A centrifuge's motor stands on this plate, which floats on three soft rubber mounts, so that an uneven load sways motor and plate together and a sensor on the plate can stop the run. From the motor's axis, with angles anticlockwise from the right as seen from above, the mounts are 15 mm across with M4 studs at a radius of 52 mm and 90, 210 and 330 degrees; the motor is 80 mm across, with four M4 threads on a 64 mm circle from 45 degrees; the sensor, 12 x 29 mm, is centred 49 mm out at 30 degrees, with M3 screws 11 mm to each side. Motor and rotor weigh 2.4 kg, an earth lead is clamped at one stud, the room is at 5 to 40 °C, and 3,000 are needed a year.

The sensor should feel the motor's sway and not the plate's own flexing, so the plate is flat, stiff steel, 3 mm thick. Each mount carries 2.4 x 9.81 / 3 = 8 N, 12 mm outside the motor. There the plate is 42 mm wide: 8 x 12 / (42 x 3² / 6) = 1.5 MPa, so it hardly bends.

Three mounts suggest a triangle. Its corners are rounded to 12 mm about the mounts' own centres, which covers each 15 mm mount with 4.5 mm to spare. The triangle's sides pass only 38 mm from the axis, inside the motor's edge, so a tab 32 mm wide reaches out to 56 mm for the sensor. This leaves 3 mm between sensor and motor.

Mount and motor holes are 4.5 mm for M4, the sensor's are 3.4 mm for M3, and there is a 30 mm hole in the middle. The outline is laser cut without a tool, then tumbled. Galvanising keeps the earth contact free of rust.

CAD program (OpenSCAD, mm):

```openscad
// Motor plate.

$fn = 96;

PLATE_T = 3;
MOTOR_PCD = 64;
MOUNT_R = 52;
SENSOR_AT = [49, 0, 30];  // x, y, then the turn about the plate's centre
SENSOR_HOLES = [[0, -11], [0, 11]];  // the imbalance sensor stops the run when the motor plate whirls 0.6
eps = 0.01;

module at_sensor() {
    rotate(SENSOR_AT[2]) translate([SENSOR_AT[0], SENSOR_AT[1]]) children();
}

module polar(r, n, start) {
    for (i = [0 : n - 1])
        rotate(start + i * 360 / n) translate([r, 0]) children();
}

module blank() {
    offset(r = 12) offset(delta = -12)
        rotate(90) circle(MOUNT_R + 24, $fn = 3);
    at_sensor() translate([-5, 0])
        offset(r = 3) square([24 - 2 * 3, 32 - 2 * 3], center = true);
}

module holes() {
    at_sensor()
        for (p = SENSOR_HOLES) translate(p) circle(1.7);
    polar(MOUNT_R, 3, 90) circle(2.25);
    polar(MOTOR_PCD / 2, 4, 45) circle(2.25);
    circle(15);
}

difference() {
    linear_extrude(PLATE_T) blank();
    translate([0, 0, -eps]) linear_extrude(PLATE_T + 2 * eps) holes();
}
```
